An operator frees a drone's folding arm by pulling two of these knobs sideways with finger and thumb, at an estimated 5 N each. Each knob fixes to the flat end of a 3.97 mm latch bar, tapped M2.5 and 7 mm deep. A moving cheek lies 0.4 mm behind that end face, and the knob must not touch it. The nearest obstacle is a 5.7 mm screw head, whose centre comes within 13.6 mm of the bar's axis. With two on each of six arms, 18,000 are needed a year.

The pull is small, so grip and a firm seat decide the shape. The head is 6.5 mm across and 3 mm thick with a knurled rim. That is enough for a fingertip, and it leaves more than 7 mm to the nearby screw head.

An M2.5 shank, 6 mm long, goes into the 7 mm thread, so the head seats on the bar's end before the shank runs out of thread. A 1.9 mm neck, 1.1 mm long, sits under the head. The thread can then run out before the shoulder, and the head pulls down flat. Seated there, it keeps the 0.4 mm gap to the cheek. Finger-tight alone, it could unscrew as the rotors shake the frame, so the thread gets medium thread locker at assembly.

The knob is turned from 6061-T6 bar with its shank outward, threaded, knurled and parted off, all in one clamping. Chamfers of 0.3 mm take the sharpness off the rim and start the thread.

The part in build123d (millimetres):

```python
"""Latch knob. The rim is knurled and drawn plain"""

from build123d import *

SCREW = 2.5
END_CHAMFER = 0.3
KNOB_D = 6.5
KNOB_T = 3
KNOB_SHANK = 6
KNOB_RELIEF = 1.1
KNOB_NECK = 1.9
ON_BASE = (Align.CENTER, Align.CENTER, Align.MIN)
FROM_TOP = (Align.CENTER, Align.CENTER, Align.MAX)

with BuildPart() as knob:
    Cylinder(KNOB_D / 2, KNOB_T, align=ON_BASE)
    Cylinder(KNOB_NECK / 2, KNOB_RELIEF, align=FROM_TOP)
    with Locations((0, 0, -KNOB_RELIEF)):
        Cylinder(SCREW / 2, KNOB_SHANK - KNOB_RELIEF, align=FROM_TOP)
    rims = knob.edges().filter_by(GeomType.CIRCLE)
    chamfer(rims.filter_by(lambda e: e.radius > SCREW) + [rims.sort_by(Axis.Z)[0]], END_CHAMFER)

result = knob.part
```
